Under a spin coater's spindle sit an encoder and, below it, a vacuum seal that is changed yearly. One part must cover the encoder and hold the seal's housing centred on the shaft. Yearly need: 200.

Datum: the spindle's lower end face, on its axis, heights downward in mm.
- The face is 80 across, with a centring boss 52 across and 6 high, and four M4 threads at radius 35, at 0°, 90°, 180° and 270°.
- A retainer 48 across and the encoder's body fill the middle down to 24. The turning hub and shaft, 16 across at most, go on below. The encoder's plug, 13 wide, comes in from the front (270°), 19 down.
- The seal housing has a spigot 36 across and 6 high, whose shoulder sits 35 down. It must drop straight out. Two M3 cone-point screws lock it, reached from the right: their dimples lie at ±30°, 31.5 down.

The load is the seal's 7 N spring and the tug of a hose. Air is dry, in rooms of up to 40 °C.

What matters is that the seal runs true to the shaft, so the upper and lower registers have to agree. I turn this part from 6061 bar, with the bell and the lower register cut together. The bell then centres the part while the upper bore is cut, and the part is anodised. The upper bore fits over the 52 mm boss and the lower one takes the 36 mm spigot.

A flange, 80 mm across and 4 mm thick, takes the four M4 screws. Below it a 60 mm bell encloses a room 52 mm wide and 28 mm deep, which clears the retainer by 2 mm all round and the encoder's body by almost 4 mm below.

The lower register is 7 mm long, for a spigot of 6. Its wall is 12 mm thick, which gives the two M3 locking screws a long thread. They point toward the right at ±30°, so one hex key reaches both, and the housing then drops out.

A 16 mm window in the front lets the encoder's plug in.

CAD program (CadQuery, mm):

```python
"""Seal carrier. Covers the encoder, and centres the seal housing under the shaft.
Here z runs upward, and the spindle's lower end face, the brief's datum, lies at z = -82."""

import cadquery as cq

CLEAR = {3: 3.4, 4: 4.5, 5: 5.5, 6: 6.6, 8: 9}
HOUSING_D = 80
HOUSING_L = 70
BOLT_R = 35
SHIELD_T = 12
SHIELD_BOSS_D = 52
SHIELD_BOSS_H = 6
SHIELD_Z = -HOUSING_L - SHIELD_T
RETAINER_T = 6
RETAINER_NIP = 0.1
RETAINER_Z = SHIELD_Z - SHIELD_BOSS_H - RETAINER_NIP
ENCODER_Z = RETAINER_Z - RETAINER_T
SEAL_ROOM_Z = SHIELD_Z - 28
SEAL_FLANGE_T = 4
SEAL_BELL_D = 60
SEAL_JOINT_Z = SEAL_ROOM_Z - 7
SEAL_SPIGOT_D = 36
SEAL_SCREW_ANGLES = (-30, 30)
PLUG_WINDOW_D = 16
PLUG_WINDOW_Z = ENCODER_Z - 7

flange, bell, room, register = [d / 2 for d in (HOUSING_D, SEAL_BELL_D, SHIELD_BOSS_D, SEAL_SPIGOT_D)]
flange_z = SHIELD_Z - SEAL_FLANGE_T

carrier = (
    cq.Workplane("XZ")
    .polyline([(room, SHIELD_Z), (flange, SHIELD_Z), (flange, flange_z), (bell, flange_z), (bell, SEAL_JOINT_Z), (register, SEAL_JOINT_Z),
               (register, SEAL_ROOM_Z), (room, SEAL_ROOM_Z)])
    .close()
    .revolve(360, (0, 0), (0, 1))
)

plug_window = (
    cq.Workplane("XZ", origin=(0, -bell, PLUG_WINDOW_Z))
    .circle(PLUG_WINDOW_D / 2)
    .extrude(-(bell - register))
)
housing_screws = (
    cq.Workplane("XY", origin=(0, 0, SHIELD_Z))
    .polarArray(BOLT_R, 0, 360, 4)
    .circle(CLEAR[4] / 2)
    .extrude(-SEAL_FLANGE_T)
)
carrier = carrier.cut(plug_window).cut(housing_screws)

seal_screw = (
    cq.Workplane("YZ", origin=(register - 1, 0, (SEAL_ROOM_Z + SEAL_JOINT_Z) / 2))
    .circle(3 / 2)
    .extrude(bell - register + 1)  # M3 through
)
for angle in SEAL_SCREW_ANGLES:
    carrier = carrier.cut(seal_screw.rotate((0, 0, 0), (0, 0, 1), angle))

result = carrier
```
